This ring carries a window on a CF40 vacuum port. Heights run from its vacuum face.

- Copper gasket: 48.15 mm outside, 37 mm bore, lying 1.0 mm deep; play 0.05–0.25 mm; seating load 40 kN.
- Knife tip on 41.9 ±0.1 mm, 0.65 ±0.05 mm deep; sealing flank 20°.
- Six equally spaced M6 or 1/4 inch bolts with washers on 58.7 mm.
- Outside diameter 69.85 ±0.76 mm; thickness 12.2 to 13.0 mm.
- Kovar window sleeve, entering from the air side: neck 36.88 h7, wall 0.34 mm, from 1.6 to 5.1 mm; then a 35° flare (from the axis) to a 45 mm brim, underside at 8.9 mm. Glass above, 44.9 mm across, up to 12.1 mm. Clear brim and glass by 0.5 mm.
- The neck's end is joined leak-tight, without gas traps.
- Bakes at 250 °C; 1e-10 mbar.
- Helium must reach the gasket with faces shut.
- 3,000 a year.

The steel must hold 40 kN at the knife edge yet give way at the sleeve. I turn it from 316LN bar, whose cold yield of about 300 MPa exceeds my estimate of 245 MPa in the ring, still to be tested.

Steel outgrows Kovar in the bake, so the neck meets a standing lip 0.3 mm thick and 3 mm high, freed by a 1 mm relief groove. The lip bends with the neck. Its end lies 1.6 mm deep, flush with the neck for an edge weld from the vacuum side and 0.6 mm clear of the gasket.

On the air side, a 46.5 mm well clears the brim by just over 0.6 mm. A 40° cone below it guides the neck in and keeps about 7.2 mm of steel behind the knife tip.

The 48.3 mm recess centres the gasket. Two grooves 1.4 mm deep pass helium behind it. Recess, knife edge and lip bore are turned in one chucking, so they share an axis.

The part in build123d (millimetres):

```python
"""Flange."""

from math import radians, tan
from build123d import *

FLANGE_D = 69.3  # within the standard's 69.85 +-0.76
FLANGE_T = 12.7
RIM_CHAMFER = 0.6
RIM_LINE_R = 0.5  # fine groove round the middle of the rim
RIM_LINE_DEPTH = 0.2
EDGE_BREAK = 0.2
CORNER_R = 0.2
BOLTS = 6
BOLT_CIRCLE = 58.7
HOLE_D = 6.8
AIR_SINK_D = 8.4
VACUUM_SINK_D = 7.3
SINK_ANGLE = 90
RECESS_D = 48.3
KNIFE_D = 41.9  # +-0.1
KNIFE_Z = 0.65
KNIFE_LAND = 0.1  # flat on the tip, where its height is gauged
KNIFE_FLANK = 20  # sealing flank, degrees from the face
KNIFE_BACK = 30  # inner flank, degrees from the axis
FLOOR_Z = 1.2
ROOT_W = 1  # flat between flank and wall, clear of the gasket: room for the turning tool
FLANK_D = KNIFE_D + KNIFE_LAND
BACK_D = KNIFE_D - KNIFE_LAND
ROOT_D = RECESS_D - 2 * ROOT_W
ROOT_Z = KNIFE_Z + (ROOT_D - FLANK_D) / 2 * tan(radians(KNIFE_FLANK))
FLOOR_D = BACK_D - 2 * (FLOOR_Z - KNIFE_Z) * tan(radians(KNIFE_BACK))
LEAK_ANGLES = (150, 330)
LEAK_R = 2
LEAK_DEPTH = 1.4
LEAK_START = RECESS_D / 2 - 0.25
LIP_BORE = 36.9
LIP_T = 0.3
LIP_Z = 1.6  # sunk to clear the gasket
LIP_H = 3
RELIEF_W = 1
BEAD_R = 0.2
LIP_D = LIP_BORE + 2 * LIP_T
RELIEF_D = LIP_D + 2 * RELIEF_W
RELIEF_Z = LIP_Z + LIP_H
WELL_D = 46.5
WELL_Z = 8
WELL_R = 1.2  # its root carries the gasket's load
CONE_ANGLE = 40  # degrees from the axis; leads the neck into the lip
CONE_Z = RELIEF_Z + 0.3
CONE_D = LIP_BORE + 2 * (WELL_Z - CONE_Z) * tan(radians(CONE_ANGLE))


def corners(builder, *points):
    """The vertices of a section that lie at the given (radius, height) points."""
    return [builder.vertices().sort_by_distance(point)[0] for point in points]


with BuildPart() as flange:
    with BuildSketch():
        Circle(FLANGE_D / 2)
    extrude(amount=FLANGE_T)
    chamfer(flange.edges().filter_by(GeomType.CIRCLE), RIM_CHAMFER)
    with Locations((0, 0, FLANGE_T / 2)):
        Torus(FLANGE_D / 2 + RIM_LINE_R - RIM_LINE_DEPTH, RIM_LINE_R, mode=Mode.SUBTRACT)

    # Gasket recess, knife edge, relief groove, weld lip and well
    recess_root, lip_edge, well_root = (RECESS_D / 2, ROOT_Z), (LIP_D / 2, LIP_Z), (WELL_D / 2, WELL_Z)
    with BuildSketch(Plane.XZ) as bore:
        Polygon((0, 0), (RECESS_D / 2, 0), recess_root, (ROOT_D / 2, ROOT_Z),
                (FLANK_D / 2, KNIFE_Z), (BACK_D / 2, KNIFE_Z), (FLOOR_D / 2, FLOOR_Z),
                (RELIEF_D / 2, FLOOR_Z), (RELIEF_D / 2, RELIEF_Z), (LIP_D / 2, RELIEF_Z),
                lip_edge, (LIP_BORE / 2, LIP_Z), (LIP_BORE / 2, CONE_Z), (CONE_D / 2, WELL_Z),
                well_root, (WELL_D / 2, FLANGE_T), (0, FLANGE_T), align=None)
        fillet(corners(bore, recess_root), CORNER_R)
        fillet(corners(bore, lip_edge), BEAD_R)
        fillet(corners(bore, well_root), WELL_R)
    revolve(axis=Axis.Z, mode=Mode.SUBTRACT)
    vacuum_face, *_, air_face = flange.faces().filter_by(Plane.XY).sort_by(Axis.Z)
    chamfer([face.inner_wires()[0].edge() for face in (vacuum_face, air_face)], EDGE_BREAK)

    # Bolt holes, countersunk from both faces
    for side, sink_d in ((Plane.XY.offset(FLANGE_T), AIR_SINK_D), (-Plane.XY, VACUUM_SINK_D)):
        with Locations(side), PolarLocations(BOLT_CIRCLE / 2, BOLTS):
            CounterSinkHole(HOLE_D / 2, sink_d / 2, counter_sink_angle=SINK_ANGLE)

    # Leak-check grooves
    for angle in LEAK_ANGLES:
        with BuildSketch(Plane.YZ.rotated((0, 0, angle)).offset(LEAK_START)):
            with Locations((0, LEAK_DEPTH - LEAK_R)):
                Circle(LEAK_R)
        extrude(amount=FLANGE_D / 2 - LEAK_START, mode=Mode.SUBTRACT)

result = flange.part
```
